- Seat for a 25 mm aluminium fixture plate on a welded table frame; eight alike carry the plate along its sides.
- It stands on a 50 mm wide steel tube whose corners are rounded to 4.5 mm.
- Datum: the pad's centre, on the tube's centre line.
- A countersunk M10 × 40 screw comes down through the plate 22 mm to one side, lengthwise. The tube has a 14 mm hole under it.
- On two of the eight, a 16 mm dowel pressed in 22 mm to the other side places the plate.
- Load: 5.6 kN of plate and workpiece over the eight, so 0.7 kN each; allow 2.8 kN if only two bear.
- All seats must be interchangeable. 640 a year.

With 640 a year and only two in eight using a dowel, one common piece is simpler than two kinds: every pad gets both holes, 44 mm apart. It is laser-cut from 10 mm S235, so it can be welded to the tube.

The tube's flat top is 50 − 2 × 4.5 = 41 mm wide. A pad 40 mm wide sits wholly on it, and the weld lies along the rounded corners. At 90 mm long it keeps 15 mm or more of metal beyond each hole. Even 2.8 kN over this area is about 1 MPa.

The thickness comes from the thread: 10 mm gives an M10 screw one diameter of grip. The screw reaches 15 mm below the plate, and its tip ends in the tube's hole. Welding pulls the frame about, so thread and dowel hole are finished afterwards; the dowel hole is 0.03 mm under size for a press fit.

The part in build123d (millimetres):

```python
"""Table pad. The fixture plate lies on eight of them"""

from build123d import *

TIGHT = 0.03  # a pressed pin's interference
TUBE_W = 50
PAD_L = 90
PAD_T = 10
PAD_PITCH = 44
DOWEL_D = 16


def holes(diameter, points):
    """Round holes in the sketch that is being built."""
    with Locations(*points):
        Circle(diameter / 2, mode=Mode.SUBTRACT)


with BuildPart() as pad:
    with BuildSketch():
        RectangleRounded(TUBE_W - 10, PAD_L, 3)
        holes(10, [(0, PAD_PITCH / 2)])
        holes(DOWEL_D - TIGHT, [(0, -PAD_PITCH / 2)])
    extrude(amount=PAD_T)

result = pad.part
```
